A robot docks backwards to charge at 27 V and 60 A. Behind the slot in its rear cover, this piece holds two live copper contacts and closes off the inside.

Datum: the robot's vertical axis at floor level; x points to the rear.

- Cover: slot 100 × 26 mm, centred 76 mm up; inner wall at a radius of at least 240.5 mm.
- Contacts: 2 mm copper at y = ±24, each a 34 mm wide plate facing rearward, 66 to 80 mm up. Its 16 mm wide tail runs forward at 84 mm to an M5 terminal at x = 198.
- The terminals must clamp metal only, through 8 mm sleeves.
- Support: two spacers at x = 200, y = ±40, tops 81 mm up, with M4 threads below. Their bracket ends at x = 220.
- The dock presses each contact with 20 N.
- It must not feed a fire.
- 1,000 a year.

It must insulate, resist flame and combine a cup with a shelf, so I mould it in one piece from V0 polycarbonate. The mould parts under the shelf, and a slide forms the cup and the contacts' slots.

The cup is 101 × 27 mm at its floor, 0.5 mm larger all round than the cover's slot. Its rim follows a 240 mm radius, at least 0.5 mm inside the cover. The floor's outer face is at x = 224, directly behind the contact plates, so the dock's push goes straight into it. The 2.5 mm wall ends at 221.5, clear of the bracket.

A 3 mm shelf, 96 mm wide, runs forward on the spacers. The push of 40 N acts about 9.5 mm below it, which bends it with under 4 MPa.

Each tail passes a slot 16.6 mm wide. Holes of 8.2 mm in the shelf take the terminals' sleeves, so the plastic can't creep and loosen them. The cup has 1° of draft and 1.25 mm inside radii.

The model, in build123d:

```python
"""Charging block. Here x points forward, so every x of the brief is negative; the origin is the brief's datum."""

import functools
import math
from build123d import *

PORT_W, PORT_H, PORT_Z = 100, 26, 76
THIN, THICK = 2, 3
CASTER_H = 70
CUP_X, CUP_R, CUP_WALL, SHELF_END, SHELF_W, SHELF_T, SHELF_SPACER = -224, 240, 2.5, -188, 96, 3, 8
CUP_FILLET, CUP_CORNER_R = CUP_WALL / 2, 4.5
SHELF_Z = CASTER_H + THICK + SHELF_SPACER
SHELF_TOP, SHELF_SCREWS = SHELF_Z + SHELF_T, [(-200, -40), (-200, 40)]
CONTACT_Y = 24
CONTACT_TAIL = 16
TERMINAL_X = -198
CONTACT_SLOT = CONTACT_TAIL + 0.6
SLEEVE_D = 8  # a sleeve through the shelf lets each terminal screw clamp metal only
CLEAR = {3: 3.4, 4: 4.5, 5: 5.5, 6: 6.6}
UP = (Align.CENTER, Align.CENTER, Align.MIN)
Z = Vector(0, 0, 1)
TERMINALS = [(TERMINAL_X, CONTACT_Y), (TERMINAL_X, -CONTACT_Y)]


@functools.cache
def charge_cup():
    """The hollow of the charging block, with the slots for its contacts."""
    with BuildPart() as cup:
        with BuildSketch(Plane.YZ.offset(CUP_X)):
            with Locations((0, PORT_Z)):
                RectangleRounded(PORT_W + 1, PORT_H + 1, 2)
        extrude(amount=-30, taper=-1)
        fillet(cup.edges().group_by(Axis.X)[-1], CUP_FILLET)
        with Locations(*[(CUP_X + 1, y, SHELF_TOP) for _, y in TERMINALS]):
            Box(CUP_WALL + 0.5, CONTACT_SLOT, 2 * THIN + 0.6)
    return cup.part


@functools.cache
def charge_body():
    half, back = PORT_W / 2 + 1 + CUP_WALL, CUP_X + CUP_WALL
    with BuildPart() as body:
        with BuildSketch(Plane.XY.offset(SHELF_Z)) as outline:
            with Locations((back - 15, 0)):
                Rectangle(30, 2 * half)
            fillet(outline.vertices(), CUP_CORNER_R)
        extrude(amount=PORT_Z + PORT_H / 2 + 0.5 + CUP_WALL - SHELF_Z, taper=1)
        extrude(outline.sketch, amount=SHELF_Z - PORT_Z + PORT_H / 2 + 0.5 + CUP_WALL, dir=-Z, taper=1)
        fillet(body.edges().group_by(Axis.Z)[0] + body.edges().group_by(Axis.Z)[-1], CUP_FILLET + CUP_WALL)
        Cylinder(CUP_R, 300, rotation=(0, 0, 90), mode=Mode.INTERSECT)
        with BuildSketch(Plane.XZ) as shelf:  # the terminal shelf
            under, low, high, over = [(back - abs(z) * math.tan(math.radians(1)), SHELF_Z + z) for z in (-SHELF_T, 0, SHELF_T, 2 * SHELF_T)]
            Polygon(under, low, (SHELF_END, SHELF_Z), (SHELF_END, SHELF_TOP), high, over, (CUP_X, over[1]), (CUP_X, under[1]), align=None)
            fillet([shelf.vertices().sort_by_distance(root)[0] for root in (low, high)], CUP_FILLET)
        extrude(amount=SHELF_W / 2, both=True)
        fillet(body.edges().filter_by(Axis.Z).group_by(Axis.X)[-1], 5)
        with Locations(*[(back + CUP_FILLET, y, SHELF_TOP) for _, y in TERMINALS]):  # the contacts lie flat on the shelf
            Box(3 * CUP_FILLET, CONTACT_SLOT, THIN + 0.3, align=UP, mode=Mode.SUBTRACT)
        for places, d in ((TERMINALS, SLEEVE_D + 0.2), (SHELF_SCREWS, CLEAR[4])):
            with Locations(*places):
                Cylinder(d / 2, 300, mode=Mode.SUBTRACT)
    return body.part


with BuildPart() as block:
    add(charge_body())
    add(charge_cup(), mode=Mode.SUBTRACT)

result = block.part
```
